- Service door in the side of a cart's cabinet. It must let warm air out and keep drips from above out.
- Opening: 296 x 220 mm in a 0.91 mm wall; the door lies flush. Positions are from its centre.
- Hinge: two 5 mm pins on one upright axis, 134.5 mm to the right and 11 mm behind the wall's face, entering the door at top and bottom. It should open past 90 degrees.
- Lock: 18 mm barrel, 105 mm left and 26 mm up, with M4 threads 20 and 52 mm below the barrel. Its body is 26 mm wide.
- Seal: a 3 mm foam strip at the left edge, on a backing 20 mm behind the wall's face, to be squeezed by a third.
- Outside, the door's own features may stand out 10 mm at most.
- 400 a year, handled daily.

Louvres settle the process. They ventilate and shed drips, but a laser can't form them, so the 0.91 mm DC01 blank is punched and louvred on a turret press, then folded and powder-coated. There are eight, each 60 x 12 mm and 5 mm high, open at the bottom, and all to the right of the lock.

The panel is 293 x 217 mm, with a 1.5 mm gap all round. Four flanges stiffen it. They are 18 mm deep because the left one closes on the foam: 20 - 18 leaves 2 mm of the strip's 3. The top and bottom flanges hold the hinge pins in 5.3 mm holes.

The hinge-side edge swings inward as the door opens. Its corner is 16.3 mm from the pin, but is only 12.8 mm to the right of it when it leaves the wall's thickness, and the opening's edge is at 13.5. The door then opens to about 101.5 degrees, where its face meets that edge.

The model, in build123d:

```python
"""Door. Its face is z = 0, the hinge at +x."""

from build123d import *

T_SKIN = 0.91
CORNER_GAP = 0.2  # between two flanges of a closed corner; the door's corners are open
CLEAR = {3: 3.4, 4: 4.5, 5: 5.5, 6: 6.6, 10: 10.5}  # clearance holes, by screw size
OPENING_L = 296
OPENING_H = 220
DOOR_GAP = 1.5
DOOR_FLANGE = 18
DOOR_L, DOOR_H = OPENING_L - 2 * DOOR_GAP, OPENING_H - 2 * DOOR_GAP
LOUVRE_L, LOUVRE_W, LOUVRE_H, LOUVRE_Y, LOUVRE_PITCH, LOUVRE_COUNT = 60, 12, 5, 35, (110, 40), (2, 4)
HINGE_IN, HINGE_EDGE, HINGE_HOLE = 11, 12, 5.3
HINGE_Y = DOOR_L / 2 - HINGE_EDGE
LOCK_Y = -105
LOCK_UP = 26
LOCK_BARREL = 18
LOCK_SCREWS = (20, 52)
UP = (0, 0, 1)
DOWN = (0, 0, -1)
BOTH = (-1, 1)
ON, UNDER = (Align.CENTER, Align.CENTER, Align.MIN), (Align.CENTER, Align.CENTER, Align.MAX)


def flange(corner, inward, along, length, height, t, ears=0, mitre=0):
    """A square bend and its flange. corner: middle of the sharp outer corner; inward runs over the base, along over the flange."""
    half = length / 2 + ears
    with BuildPart() as fold:
        with BuildSketch(Plane.YZ):
            with Locations((2 * t, 2 * t)):
                Circle(2 * t)
                Circle(t, mode=Mode.SUBTRACT)
            Rectangle(4 * t, 4 * t, mode=Mode.INTERSECT)
        extrude(amount=length / 2, both=True)
        with BuildSketch():
            Polygon((-half, 2 * t), (half, 2 * t), (half - mitre, height), (mitre - half, height), align=None)
        extrude(amount=t)
    return Plane(corner, Vector(along).cross(Vector(inward)), inward) * fold.part


def pan(width, length, height, t, top=None, closed=True, relief=0):
    """Four flanges round a floor. It stands on z = 0, or hangs from z = top. Closed: the end flanges cover the side flanges' edges.
    relief shortens the side bends at both ends, but not their flanges; the door has none."""
    z, way = (0, UP) if top is None else (top, DOWN)
    with BuildPart() as box:
        with Locations((0, 0, z)):
            Box(width - 4 * t, length - 4 * t, t, align=ON if top is None else UNDER)
        for s in BOTH:
            add(flange((0, s * length / 2, z), (0, -s, 0), way, width - 4 * t, height, t, ears=2 * t * closed))
            add(flange((s * width / 2, 0, z), (-s, 0, 0), way, length - 4 * t - 2 * relief, height, t, ears=(t - CORNER_GAP) * closed + relief))
    return box.part


def louvre():
    """The hood of one louvre, standing on z = 0 and open toward -y."""
    l, w, h = LOUVRE_L / 2, LOUVRE_W / 2, LOUVRE_H
    with BuildPart() as hood:
        with BuildSketch(Plane.YZ):
            Polygon((-w, 0), (w, 0), (-w, h), align=None)
        extrude(amount=l, both=True)
        with BuildSketch(Plane.XZ):
            Polygon((-l, 0), (l, 0), (l - h, h), (h - l, h), align=None)
        extrude(amount=w, both=True, mode=Mode.INTERSECT)
    return hood.part


with BuildPart() as door:
    add(pan(DOOR_L, DOOR_H, DOOR_FLANGE, T_SKIN, top=0, closed=False))
    with Locations((LOUVRE_Y, 0)), GridLocations(*LOUVRE_PITCH, *LOUVRE_COUNT):
        add(louvre())
    with Locations((LOUVRE_Y, 0, -T_SKIN)), GridLocations(*LOUVRE_PITCH, *LOUVRE_COUNT):
        add(louvre(), mode=Mode.SUBTRACT)
    with Locations((LOCK_Y, LOCK_UP)):
        Hole(LOCK_BARREL / 2 + 0.25)
        with Locations(*[(0, -down) for down in LOCK_SCREWS]):
            Hole(CLEAR[4] / 2)
    with Locations(Plane.XZ), Locations((HINGE_Y, -HINGE_IN)):
        Hole(HINGE_HOLE / 2)

result = door.part
```
